- Pivot for one of two brake pawls in a chain hoist; either may have to hold the load alone.
- It stands in a 14 mm hole through a 6 mm steel side plate. Datum: the plate's outer face.
- The pawl has a 10.2 mm bore and is 5 mm thick. It must stay between 11.6 and 16.8 mm above the datum, and swings freely.
- Below the pawl, a torsion spring surrounds the post from 0.8 to 9.7 mm above the datum, 19.2 mm inside its coils.
- Four times the rated load pushes the pawl sideways on the post with 10.6 kN, centred 14.2 mm above the datum.
- Behind the plate, a turning sheave passes 3.2 mm from the inner face. In front, a cover lies 23.5 mm above the datum.
- Two in each hoist, 12,000 a year.
- Covered, but in damp and dusty air, -30 to +45 °C.

The pawl sits well clear of the plate, so bending decides the shape. A 10 mm pin all the way down would see 10.6 kN × 14.2 mm = 150 N m, or 1,530 MPa. I therefore carry an 18 mm base up to 11.6 mm, right under the pawl. The 10 mm pin then has a lever of only 2.6 mm and sees 281 MPa. The base also fits inside the spring's coils with 0.6 mm all round.

The 14 mm tail fills the plate's hole, and the base's shoulder rests on the plate. Even if the tail took all the bending alone, it would see about 560 MPa.

These round steps suit cold heading in 42CrMo4. The tail is riveted over behind the plate to a head 17 mm across and 1.3 mm high, which leaves 1.9 mm to the sheave. A groove of 9.6 mm diameter, 16.8 mm up, takes a circlip that keeps the pawl on.

CAD program (build123d, mm):

```python
"""Pawl post."""

from build123d import *

PLAY = 0.3
PLATE_T = 6
INNER_Z = 24
OUTER_Z = INNER_Z + PLATE_T
SHEAVE_FRONT = OUTER_Z + 2.3
DISC_T = 3.6
HUB_Z = SHEAVE_FRONT + 0.4
HUB_FLANGE = 5
RATCHET_Z = HUB_Z + HUB_FLANGE + DISC_T
POST_D = 10
POST_BASE = 18
POST_TAIL = 14
PAWL_T = 5
CIRCLIPS = {10: (9.6, 1, 1.8, 3.3), 12: (11.5, 1, 2.1, 3.3)}  # DIN 471: groove, thickness, width, lug


def outline(corners):
    """A face from corners (x, y) or (x, y, radius)."""
    with BuildSketch() as face:
        with BuildLine():
            Polyline([c[:2] for c in corners], close=True)
        make_face()
        for x, y, r in (c for c in corners if len(c) == 3):
            fillet(face.vertices().sort_by_distance((x, y, 0))[0], r)
    return face.sketch


def turned(profile):
    """A round body about z from corners (r, z)."""
    with BuildPart() as body:
        with BuildSketch(Plane.XZ):
            add(outline(profile))
        revolve()
    return body.part


def ring(bore, d, length):
    return turned([(bore / 2, 0), (d / 2, 0), (d / 2, length), (bore / 2, length)])


def bored(profile, bore):
    return turned([(bore / 2, profile[0][1]), *profile, (bore / 2, profile[-1][1])])


def clip_groove(d):
    return ring(CIRCLIPS[d][0], d + 2, CIRCLIPS[d][1] + 0.1)


PAWL_SEAT = RATCHET_Z + PLAY - OUTER_Z
POST_CLIP = PAWL_SEAT + PAWL_T + 0.2
POST = [(POST_TAIL / 2, -PLATE_T), (POST_TAIL / 2, 0), (POST_BASE / 2, 0), (POST_BASE / 2, PAWL_SEAT), (POST_D / 2, PAWL_SEAT), (POST_D / 2, POST_CLIP + 2.5), (POST_D / 2 - 0.5, POST_CLIP + 3)]
POST_HEAD = [(POST_TAIL / 2 + 1.5, -PLATE_T - 1.3), (POST_TAIL / 2 + 1.5, -PLATE_T)]  # riveted over behind the plate
tail = POST_HEAD

with BuildPart() as post:
    add(bored(tail + POST, 0))
    with Locations((0, 0, POST_CLIP)):
        add(clip_groove(POST_D), mode=Mode.SUBTRACT)

result = post.part
```
